A child holds a toy underground carriage by this part, and the city livery is printed on it. It sits on a narrower wooden chassis. Measure from the middle of the joint between them.

- Chassis top: flat, 97 × 20 mm, glued to this part.
- Two 6 mm dowels stand 13 mm out of the chassis, on the centreline, 12 mm either side of the middle.
- Wheel tops turn 2 mm below the joint, from 10 to 15.6 mm off the centreline.
- Coupler domes end 55.4 mm from the middle and must stand at least 6 mm beyond this part.
- Room: 36 mm wide and 33 mm high.
- The hand presses on the roof with up to 100 N.
- At most 50 g. Smooth, white, safe to chew and to wipe damp.

We need 20,000 a year.

A solid bar does this job. At 98 × 27 × 25 mm it holds about 59 cm³ of beech, or 41 g, so there is no call to hollow it, and 100 N on the roof is nothing to it. The ends stop 6.4 mm short of the coupler domes.

The section is the same all along the grain, so planed strip can be sawn to length and routed. Two 12 mm radii make the arched roof and leave a 3 mm flat on top. Below them each side stays flat for 12 mm, which suits printing. All other outer edges get a 1 mm round, to be kind to the hand and to hold paint.

The underside is flat, and its glue face is masked when the white coat is sprayed, because glue needs bare wood. Its two 6 mm dowel holes are 14 mm deep. That leaves 1 mm beyond each dowel for glue and 11 mm of wood above.

The model, in CadQuery:

```python
"""Body. Solid bar with an arched roof; the glue face lies on z = 0."""

import cadquery as cq

EDGE_R = 1  # eased edges of chassis and body take the smallest round-over bit
BODY_L, BODY_H = 98, 25
BODY_W = 27
ROOF_R = 12
DOWEL_D = 6
DOWEL_PITCH = 24
DOWEL_HOLE_D = DOWEL_D  # the ribs grip, and the glue lies in the flutes
BODY_DOWEL_DEPTH = 14

body = (
    cq.Workplane("XY")
    .box(BODY_L, BODY_W, BODY_H, centered=(True, True, False))
    .edges("|X and >Z")
    .fillet(ROOF_R)
    .edges("<X or >X or <Z")
    .fillet(EDGE_R)
    .faces("<Z")
    .workplane(origin=(0, 0, 0))
    .rarray(DOWEL_PITCH, 1, 2, 1)
    .hole(DOWEL_HOLE_D, BODY_DOWEL_DEPTH)
)

result = body
```
